- End wall of a welded wheel box, and the seat for a removable guide bracket. Heights count from the rail top.
- Fits between side walls 170 mm apart, under a roof at 220 mm; the walls' lower corners are at 42 mm.
- The bracket's 8 mm plate bolts to the outer face with four M12 × 25 bolts and 2.5 mm washers, at ±65 mm from the middle and heights of 100 and 178 mm. A spanner can hardly reach the inside.
- A wheel of 200 mm diameter turns behind it, its axle 130 mm from the outer face and 100 mm up.
- The bracket brings in up to 2 kN sideways, 12 mm below the rail top.
- Make 200 a year; oily floor-level dirt.

With no good access for a spanner inside, the plate itself has to hold the threads, and that sets its thickness. A 25 mm bolt less 8 mm of bracket and 2.5 mm of washer leaves 14.5 mm. A 12 mm plate gives one full diameter of thread, with the tip 2.5 mm proud inside, clear of the wheel.

It is S235, laser-cut to 170 × 178 mm so that it fills the end of the box from 42 to 220 mm. The threads are tapped after welding, so heat doesn't distort them.

The side force turns the bracket about the bolts' centre at 139 mm: 2,000 × 0.151 = 302 N m. Shared by four bolts 76 mm from that centre, it is 1 kN each, plus 0.5 kN direct, which the clamped joint holds.

A window of 90 × 120 mm with 20 mm corners takes out about 1 kg. It leaves 14 mm of metal on both sides of each thread.

CAD program (FreeCAD, mm):

```python
"""Outer end plate."""

import FreeCAD as App
import Part
from FreeCAD import Vector

BOX_W = 190
BOX_H = 230
BOX_T = 10
OUTER_END_T, END_WINDOW, END_WINDOW_H = 12, (90, 120), 130
BOX_LOW = 42
BOX_IN = BOX_W - 2 * BOX_T
BRACKET_BOLT_X = 65
BRACKET_BOLT_H = (100, 178)
BRACKET_HOLES = [(s * BRACKET_BOLT_X, h) for s in (-1, 1) for h in BRACKET_BOLT_H]


def make_outer_end_plate():
    plate = Part.makeBox(BOX_IN, BOX_H - BOX_T - BOX_LOW, OUTER_END_T,
                         Vector(-BOX_IN / 2, BOX_LOW, 0))
    w, h = END_WINDOW
    window = Part.makeBox(w, h, OUTER_END_T, Vector(-w / 2, END_WINDOW_H - h / 2, 0))
    corners = [e for e in window.Edges if e.BoundBox.ZLength > OUTER_END_T / 2]
    window = window.makeFillet(20, corners)
    holes = [Part.makeCylinder(12 / 2, OUTER_END_T, Vector(x, y, 0)) for x, y in BRACKET_HOLES]
    return plate.cut([window] + holes)


result = make_outer_end_plate()
Part.show(result)
```
